In a film stretching unit, a swinging roller senses the film's tension. Its axle spans two arms, each 8 mm thick with a 12 mm hole and an M4 set screw; the arms' outer faces are 653.5 mm apart. From each outer face inward come the arm, a loose sleeve 38.75 mm long with a 13 mm bore, and a 6001 bearing with 12 mm bore and 8 mm width. The bearings sit in the ends of a 560 mm roller tube with a 26 mm bore. Film tension reaches 125 N, so the roller is pulled with 250 N at most. One goes into each of 120 machines a year.

The bearings need a stop from inside, and a stepped bar gives it without extra rings. I take 14 mm C45 bright bar, 653.5 mm long, and turn each end to 12 mm over 54.75 mm. That length holds arm, sleeve and bearing in a row, and the shoulder fixes the bearing.

Each bearing passes on 125 N, about 47 mm from the middle of its arm: 5.8 N m, or 34 MPa in the 12 mm section. The 14 mm middle passes freely through the tube's 26 mm bore. The ends stay plain and flush with the arms, with no threads, since the set screws hold the axle. A 0.5 mm chamfer leads it into bearings and arms.

The model, in build123d:

```python
"""Dancer axle."""

from build123d import *

PITCH = {3: 0.5, 4: 0.7, 5: 0.8, 6: 1, 8: 1.25, 10: 1.5, 12: 1.75, 20: 2.5}
BEARING = {6004: (20, 27, 42, 12), 6001: (12, 17.1, 28, 8)}  # bore, over the inner ring, outside, width
LEAD_IN = 0.5  # chamfer on bores and shaft ends
SHAFT_GRIP = 0.01
UP = (0, 0, 1)
DOWN = (0, 0, -1)
ON_TOP = (Align.CENTER, Align.CENTER, Align.MAX)
FLOOR_Z = 599
CARRIAGE_H = 660
ROOF_Z = FLOOR_Z + CARRIAGE_H
IDLER_L = 560
IDLER_AXLE = 12
IDLER_BAR = 14
IDLER_Z = FLOOR_Z + (CARRIAGE_H - IDLER_L) / 2
DANCER_T = 8
PIVOT_BUSH = (22, 28, 3)
DANCER_PLAY = 0.5
DANCER_ARM_Z = FLOOR_Z + PIVOT_BUSH[2], ROOF_Z - PIVOT_BUSH[2] - DANCER_T - DANCER_PLAY


def facing(way, points):
    """Places at the points, with their z along way."""
    return [Plane(Vector(p), z_dir=way).location for p in points]


def drill(d, depth, places):
    """Holes in the piece that is being built, from each place along its -z."""
    with Locations(*places):
        Cylinder(d / 2, depth, align=ON_TOP, mode=Mode.SUBTRACT)


def tap_blind(d, depth, places):
    """Blind threads, with the tap drill's hole three pitches deeper."""
    drill(d, depth, places)
    drill(round(d - PITCH[d] + 0.01, 1), depth + 3 * PITCH[d], places)


def outline(points, radius=0, plane=Plane.XY):
    """A sketch through the points, its corners rounded."""
    with BuildSketch(plane) as sketch:
        turning = sum(a[0] * b[1] - b[0] * a[1] for a, b in zip(points, [*points[1:], points[0]]))
        Polygon(*(points if turning > 0 else points[::-1]), align=None)
        if radius:
            fillet(sketch.vertices(), radius)
    return sketch.sketch


def half_section(points):
    """A sketch through (radius, z) points, to be revolved about z."""
    return outline(points, plane=Plane.XZ)


d = IDLER_AXLE
bar = IDLER_BAR
length = CARRIAGE_H - 2 * PIVOT_BUSH[2] - DANCER_PLAY
seat = IDLER_Z - DANCER_ARM_Z[0] - DANCER_PLAY / 2 + BEARING[6001][3]
thread = 0
depth = 0
lead_in = LEAD_IN

r = (d + SHAFT_GRIP) / 2
end = [(0, 0), (r - lead_in, 0), (r, lead_in), (r, seat), (bar / 2, seat)]
with BuildPart() as shaft:
    revolve(half_section(end + [(x, length - z) for x, z in end[::-1]]), Axis.Z)
    if thread:
        tap_blind(thread, depth, facing(UP, [(0, 0, length)]) + facing(DOWN, [(0, 0, 0)]))

result = shaft.part
```
